- Props a robot's front guard against the axle frame behind it, so that a push from ahead doesn't fold the guard.
- Datum: ground level, rear face of the guard's upright stretch.
- Guard: 3 mm mild steel, flat and vertical between heights of about 180 and 266 mm. The stay is welded to it.
- Frame: a vertical steel plate 87.7 mm behind. The stay only bears on it, since the guard must come off. That plate runs from 153 mm up to beyond 260 mm and reaches 78 mm from the middle.
- One stay at 70 mm on each side.
- Worst push: 620 N from ahead, all on one stay.
- Mud and salt; 60 a year.

With the push going straight back, a flat plate on edge is enough. I cut it from 3.04 mm S235, which welds to the guard without fuss and is powder coated together with it.

The front edge is 84 mm tall and follows the guard's upright face, so the weld is long and the face is held over nearly its whole height. Towards the frame the plate tapers to 45 mm, from 160 to 205 mm up, well inside the plate that it meets. Even there 620 N gives only 4.5 MPa in plain compression, and about 30 MPa if it comes in 40 mm higher and bends the plate, so strength doesn't set the thickness; matching the guard's sheet does.

The rear edge is plain and vertical. It touches the frame without a screw, and the guard drops away with its stays. One upper corner is rounded by 10 mm.

The part in build123d (millimetres):

```python
"""Guard stay. Bears on the front cross plate, the frame's vertical plate behind the guard.

x runs rearward, and the guard's rear face lies at x = -584.48, not at 0; y is the height above ground, z the stay's thickness.
"""

from build123d import *

FRONT = -442
PLATE = 4.76
SHEET = 3.04
HEAVY = 6.35
ARM_SPAN = 100
SUBFRAME_Z = 153
GUARD_Z = SUBFRAME_Z - HEAVY - SHEET
GUARD = [(-616, 382), (-586, 270), (-586, 176), (-548, GUARD_Z + SHEET / 2), (FRONT + 45, GUARD_Z + SHEET / 2)]  # the guard's middle line: x and height above ground


def rounded_outline(points, radius):
    """A polygon with rounded corners; radius is one number, or one for each corner."""
    radii = radius if isinstance(radius, (list, tuple)) else [radius] * len(points)
    face = Face(Wire.make_polygon([tuple(p) for p in points]))
    for point, r in zip(points, radii):
        if r:
            face = face.fillet_2d(r, [face.vertices().sort_by_distance(Vector(tuple(point)))[0]])
    return face if face.normal_at().Z > 0 else -face


CROSS_X = (FRONT - ARM_SPAN / 2 - PLATE, FRONT + ARM_SPAN / 2 + PLATE)  # outer faces of the cross plates

x = GUARD[1][0] + SHEET / 2
with BuildPart() as stay:
    with BuildSketch():
        add(rounded_outline([(x, 182), (CROSS_X[0], 160), (CROSS_X[0], 205), (x + 25, 266), (x, 266)], [0, 0, 0, 10, 0]))
    extrude(amount=SHEET)

result = stay.part
```
